This body joins shaft, cam roller and valve adjuster in an engine rocker arm. Datum: shaft axis and arm's middle plane, x away from the valve, y away from the valve's head.

- Shaft: 18 mm steel, the arm rocks on it. Oil leaves a hole facing the valve.
- Roller pin: 7.816 mm, parallel to the shaft at x 20.1, y -13.6, load 1,080 N. It carries an 18.5 mm roller; the pack is 8.4 mm wide and needs 0.2 mm of play.
- Adjuster: 10.97 mm cylinder along y at x -37.5, entering from y 0. It pushes 700 N on a 10.8 mm disc whose back lies at y 19. A 0.6 mm wire ring at y 12.1 closes to 10.9 mm, springs to 11.45 mm and must keep it from dropping out, yet let it go at a firm pull. Oil must reach the disc.
- Plug for a drilling: 5.08 mm over its barbs, 2.5 mm long.

Room along the shaft: 14 and 11 mm. Keep it light and cheap. Drills reach ten diameters. 200,000 a year.

Lightness and 200,000 a year point to die-cast aluminium A380, parted on the middle plane, with 1.5 degrees of draft outside. The shaft runs directly in the machined bore, which saves a bush.

The long arm is an I-beam: 13 mm flanges, a 4 mm web. The fork is 17 mm wide with an 8.6 mm slot, so each cheek is 4.2 mm. The slot stops 3 mm short of the shaft bore.

The adjuster slides in an 11 mm guide. A cone at 30 degrees to the axis, 12.2 mm at the mouth, closes the wire ring as it enters. Past 11.5 mm the bore opens to 11.8 mm over a 45 degree shoulder. The ring springs out there, yet a firm pull still frees it.

One drilling from a flat on the barrel crosses the socket's inner end and reaches the shaft bore, 44 mm deep. At 4.5 mm that is 9.8 diameters, just within reach. A 7 mm rib surrounds it, and a 5 mm counterbore takes the plug.

The model, in CadQuery:

```python
"""Body."""

import cadquery as cq
from math import cos, radians, sin, tan

DRAFT, POCKET_DRAFT, STOCK, MOUTH_STOCK = 1.5, 5, 0.5, 0.7
SMALL_R, ROOT_R, EDGE_R, BLEND_R, HUB_BLEND_R = 0.5, 0.8, 1.2, 2, 2.5
HUB_D, HUB_UP, HUB_DOWN, RELIEF_X = 27.6, 12.5, 9.5, -9.8
VALVE_ARM, BOSS_D, BOSS_L = 37.5, 18.4, 26.6
FLANGE_W, BACK_R, POCKET_R = 13, 18, 1.6
BEAM_BACK = [(15, 7.5), (6.5, 18.8), (-37, 24.8)]
BEAM_FRONT = [(-37, 0.3), (-20.5, -3.6), (-6, -11.3)]
POCKET_BACK = [(-2.5, 16.7), (-33.5, 20.8)]
POCKET_FRONT = [(-33.5, 3.8), (-20, 0.8), (-7, -5.5)]
WEB, WEB_W = [(-36, 2), (-20, -1), (-6, -7), (0, 18), (-36, 23)], 4
RIB_D, RIB_FROM, RIB_L = 7, 10, 30
PAD_D, PAD_W, PAD_SEAT_D, BACK_PAD, FRONT_PAD = 4.8, 14, 5.4, (-29, 21.8), (-28.1, 2.2)
FORK_PAD, FORK_PAD_W = (25, -7.3), 15
CAM_ARM, CAM_ANGLE, NOSE_R, NOSE_ARC = 24.3, -34, 8.2, (-135, 150)
CROWN_ARC, CROWN_L, CHIN_ARC, CHIN_L = (26, 23), 19, (15, 25), 9
SLIDE_DRAFT, CORE_STOCK = 2.2, 0.25
SLOT_CORE = [(4.6, -24), (70, -24), (70, 22), (-3.5, 22), (14.7, 3.8)]
SHAFT_D, SHAFT_CHAMFER = 18, 0.5  # H7, for the engine's rocker shaft
FORK_W, SLOT_W, FORK_ROOT, FORK_ANGLE = 17, 8.6, 12, -20
PIN_D = 7.8
PIN_SINK = 0.4
SPOT_D = 19
SOCKET_D, MOUTH_D, MOUTH_ANGLE = 11, 12.2, 30  # the mouth's cone closes the retaining ring
SOCKET_L, GUIDE_L, RESERVOIR_D = 19, 11.5, 11.8
OIL_ANGLE, OIL_Y, OIL_FLAT = 147, 19.5, 7.5
OIL_D, OIL_L = 4.5, 44  # wide, so that one drill reaches the shaft bore from the flat
PLUG_HOLE = 5
PLUG_SEAT = 3


def polar(r, angle):
    return cq.Vector(r * cos(radians(angle)), r * sin(radians(angle)), 0)


PIN_AT = polar(CAM_ARM, CAM_ANGLE)
OIL_WAY = polar(1, OIL_ANGLE)
OIL = cq.Plane(cq.Vector(-VALVE_ARM, OIL_Y, 0) + OIL_WAY * OIL_FLAT, (0, 0, 1), OIL_WAY)
MOUTH_L = (MOUTH_D - SOCKET_D) / 2 / tan(radians(MOUTH_ANGLE))
RESERVOIR_Z = GUIDE_L + (RESERVOIR_D - SOCKET_D) / 2


def lean(height, angle=DRAFT):
    return height * tan(radians(angle))


def turned(profile):
    """A solid of revolution about Z from (radius, z) corners."""
    return cq.Workplane("XZ").polyline(profile).close().revolve(360, (0, 0, 0), (0, 1, 0))


def sunk_hole(d, bottom, top, sink):
    """A through hole with both mouths countersunk."""
    r = d / 2
    return turned([(0, bottom), (r + sink, bottom), (r, bottom + sink), (r, top - sink), (r + sink, top), (0, top)])


def arched(front, back):
    """A closed wire with an arc in front and straight sides behind."""
    path = cq.Workplane().moveTo(*front[0]).threePointArc(front[1], front[2])
    for corner in back:
        path = path.lineTo(*corner)
    return path.close().val()


def arc(centre, r, start, size):
    return cq.Edge.makeThreePointArc(*[centre + polar(r, start + size * t) for t in (0, 0.5, 1)])


def blend(body, part, r, where):
    """Join a part to the body and round the edges where they meet, if their middle passes the test."""
    whole = body.union(part)
    old = cq.Compound.makeCompound([*body.edges().vals(), *part.edges().vals()])

    def chosen(edge):
        middle = edge.positionAt(0.5)
        return where(middle) and old.distance(cq.Vertex.makeVertex(*middle.toTuple())) > 1e-3

    return whole.edges().filter(chosen).fillet(r)


def make_flanges():
    """Upper half of the long arm's two flanges, round the window that the web fills."""
    outline = (
        cq.Sketch()
        .face(arched(BEAM_FRONT, BEAM_BACK))
        .vertices(cq.selectors.NearestToPointSelector((*BEAM_BACK[1], 0)))
        .fillet(BACK_R)
    )
    # the front flange is in tension: it widens under its pad, and so runs into the barrel without a notch
    pad_x = FRONT_PAD[0]
    window = (
        cq.Sketch()
        .face(arched(POCKET_FRONT, POCKET_BACK))
        .push([(-VALVE_ARM, FRONT_PAD[1])])
        .slot(2 * (pad_x + VALVE_ARM), PAD_SEAT_D, mode="s")
        .reset()
        .vertices(-cq.selectors.BoxSelector((pad_x - SMALL_R, -100, -1), (pad_x + SMALL_R, 100, 1)))
        .fillet(POCKET_R)
    )
    pocket = (
        cq.Workplane(origin=(0, 0, -FLANGE_W / 2))
        .placeSketch(window)
        .extrude(FLANGE_W / 2, taper=POCKET_DRAFT)
        .mirror("XY")
    )
    return (
        cq.Workplane()
        .placeSketch(outline)
        .extrude(FLANGE_W / 2, taper=DRAFT)
        .cut(pocket)
        .faces(">Z")
        .edges()
        .fillet(EDGE_R)
    )


def make_fork():
    """Upper half of the short arm, solid, with stock on its cheek."""
    nose_from, nose_to = NOSE_ARC[0], sum(NOSE_ARC)
    nose = arc(PIN_AT, NOSE_R, *NOSE_ARC)
    crown = arc(PIN_AT + polar(NOSE_R - CROWN_ARC[0], nose_to), CROWN_ARC[0], nose_to, CROWN_ARC[1])
    chin = arc(PIN_AT + polar(NOSE_R + CHIN_ARC[0], nose_from), CHIN_ARC[0], nose_from + 180, CHIN_ARC[1])
    crown_end, chin_end = crown.endPoint(), chin.endPoint()
    sides = cq.Wire.makePolygon([
        crown_end,
        crown_end + crown.tangentAt(1) * CROWN_L,
        cq.Vector(0, 0, 0),
        chin_end + chin.tangentAt(1) * CHIN_L,
        chin_end,
    ])
    outline = (
        cq.Sketch()
        .face(cq.Wire.assembleEdges([nose, crown, *sides.Edges(), chin]))
        .vertices(">Y")
        .fillet(BLEND_R)
    )
    return (
        cq.Workplane()
        .placeSketch(outline)
        .extrude(FORK_W / 2 + STOCK, taper=DRAFT)
        .faces(">Z")
        .edges()
        .fillet(ROOT_R)
    )


def make_boss():
    """Upper half of the adjuster's barrel, with the flat that the oil drill starts on."""
    plan = (
        cq.Sketch()
        .push([(-VALVE_ARM, (BOSS_L - MOUTH_STOCK) / 2)])
        .rect(2 * BOSS_D, BOSS_L + MOUTH_STOCK)
        .reset()
        .push([OIL.origin + OIL_WAY * BOSS_D])
        .rect(2 * BOSS_D, 4 * BOSS_D, OIL_ANGLE, mode="s")
        .reset()
    )
    barrel = cq.Workplane("XZ", origin=(-VALVE_ARM, 1.5 * BOSS_L, 0)).circle(BOSS_D / 2).extrude(3 * BOSS_L)
    return (
        cq.Workplane()
        .placeSketch(plan)
        .extrude(BOSS_D / 2 + STOCK, taper=DRAFT)
        .intersect(barrel)
        .edges()
        .filter(lambda e: e.positionAt(0.5).y > OIL_Y and e.positionAt(0.5).z > 1)
        .fillet(ROOT_R)
    )


def make_slot_core():
    """The slide that cores the roller slot and runs on behind the hub, where the metal would be too thick."""
    far = SLOT_CORE[1][0]
    thin = SLOT_W / 2 - CORE_STOCK - lean(PIN_AT.x + NOSE_R, SLIDE_DRAFT)
    taper = lean(far, SLIDE_DRAFT)
    plan = (
        cq.Sketch()
        .polygon([*SLOT_CORE, SLOT_CORE[0]])
        .vertices(cq.selectors.NearestToPointSelector((*SLOT_CORE[-1], 0)))
        .fillet(NOSE_R)
    )
    wedge = (
        cq.Workplane("XZ", origin=(0, far, 0))
        .polyline([(-far, taper - thin), (far, -thin - taper), (far, thin + taper), (-far, thin - taper)])
        .close()
        .extrude(2 * far)
    )
    return (
        cq.Workplane(origin=(0, 0, -SLOT_W * 2))
        .placeSketch(plan)
        .extrude(SLOT_W * 4)
        .intersect(wedge)
        .edges()
        .filter(lambda e: e.positionAt(0.5).x < CAM_ARM and abs(e.positionAt(0.5).z) > 1)
        .fillet(ROOT_R)
    )


def make_casting():
    """The arm with its machining stock, before the cores are taken out."""
    hub_r, top = HUB_D / 2, HUB_UP + STOCK
    hub = cq.Workplane(obj=cq.Solid.makeCone(hub_r, hub_r - lean(top), top))
    casting = hub.rotate((0, 0, 0), (0, 0, 1), FORK_ANGLE)
    casting = blend(casting, make_fork(), BLEND_R, lambda p: p.z > 1)
    casting = blend(casting, make_flanges(), HUB_BLEND_R, lambda p: p.z > 1 and p.y < 0)
    hub_back = cq.Vertex.makeVertex(HUB_D / 6, hub_r, FLANGE_W / 2)
    casting = casting.edges().sort(lambda e: e.distance(hub_back))[0].fillet(SMALL_R)
    casting = blend(casting, make_boss(), BLEND_R, lambda p: p.z > 1)
    casting = casting.union(cq.Workplane().polyline(WEB).close().extrude(WEB_W / 2))
    casting = (
        casting.faces("|Z")
        .filter(lambda f: abs(f.Center().z - WEB_W / 2) < 0.01)
        .edges()
        .fillet(ROOT_R)
    )
    # ejector pads
    for places, width in (([BACK_PAD, FRONT_PAD], PAD_W), ([FORK_PAD], FORK_PAD_W)):
        casting = casting.union(
            cq.Workplane().pushPoints(places).circle(PAD_D / 2).extrude(width / 2, taper=DRAFT)
        )
    casting = casting.union(casting.mirror("XY"))
    # rib round the oil drilling
    rib = cq.Workplane(OIL).workplane(offset=-RIB_FROM).circle(RIB_D / 2).extrude(-RIB_L)
    casting = blend(casting, rib, SMALL_R, lambda p: True)
    # the hub is shorter below, and relieved at 45 degrees above
    below = (
        cq.Workplane()
        .box(4 * HUB_D, 4 * HUB_D, HUB_D, centered=(True, True, False))
        .translate((0, 0, -HUB_DOWN - STOCK - HUB_D))
    )
    relief = cq.Workplane(cq.Plane((RELIEF_X, 0, HUB_UP), (1, 0, 1), (-1, 0, 1))).box(
        hub_r, hub_r * 2, hub_r / 2, centered=(True, True, False)
    )
    return casting.cut(below).cut(relief)


socket_r = SOCKET_D / 2
body = make_casting().cut(make_slot_core())

# hub faces and shaft bore
body = body.intersect(
    cq.Workplane()
    .box(4 * VALVE_ARM, 4 * VALVE_ARM, HUB_UP + HUB_DOWN, centered=(True, True, False))
    .translate((0, 0, -HUB_DOWN))
)
body = body.cut(sunk_hole(SHAFT_D, -HUB_DOWN, HUB_UP, SHAFT_CHAMFER))

# cheeks, roller slot and pin hole
cheek = cq.Workplane().box(CAM_ARM, 2 * CAM_ARM, FORK_W).edges("|Y").fillet(SMALL_R)
slot = cq.Workplane().box(CAM_ARM, 2 * CAM_ARM, SLOT_W)  # the side cutter leaves the slot's corners square
for cutter in (cheek.translate((0, 0, FORK_W)), cheek.translate((0, 0, -FORK_W)), slot):
    body = body.cut(
        cutter.translate((FORK_ROOT + CAM_ARM / 2, 0, 0)).rotate((0, 0, 0), (0, 0, 1), FORK_ANGLE)
    )
body = body.cut(sunk_hole(PIN_D, -FORK_W / 2, FORK_W / 2, PIN_SINK).translate(PIN_AT))

# adjuster socket: spot face, lead-in, guide, a 45 degree shoulder that lets the ring go at a pull, oil reservoir
socket = turned([(0, -SOCKET_L), (SPOT_D / 2, -SOCKET_L), (SPOT_D / 2, 0), (MOUTH_D / 2, 0), (socket_r, MOUTH_L), (socket_r, GUIDE_L),
                 (RESERVOIR_D / 2, RESERVOIR_Z), (RESERVOIR_D / 2, SOCKET_L), (0, SOCKET_L)])
body = body.cut(socket.rotate((0, 0, 0), (1, 0, 0), -90).translate((-VALVE_ARM, 0, 0)))

# oil drilling and plug seat
body = body.cut(cq.Workplane(OIL).circle(OIL_D / 2).extrude(-OIL_L))
body = body.cut(cq.Workplane(OIL).workplane(offset=-PLUG_SEAT).circle(PLUG_HOLE / 2).extrude(2 * PLUG_SEAT))

result = body
```
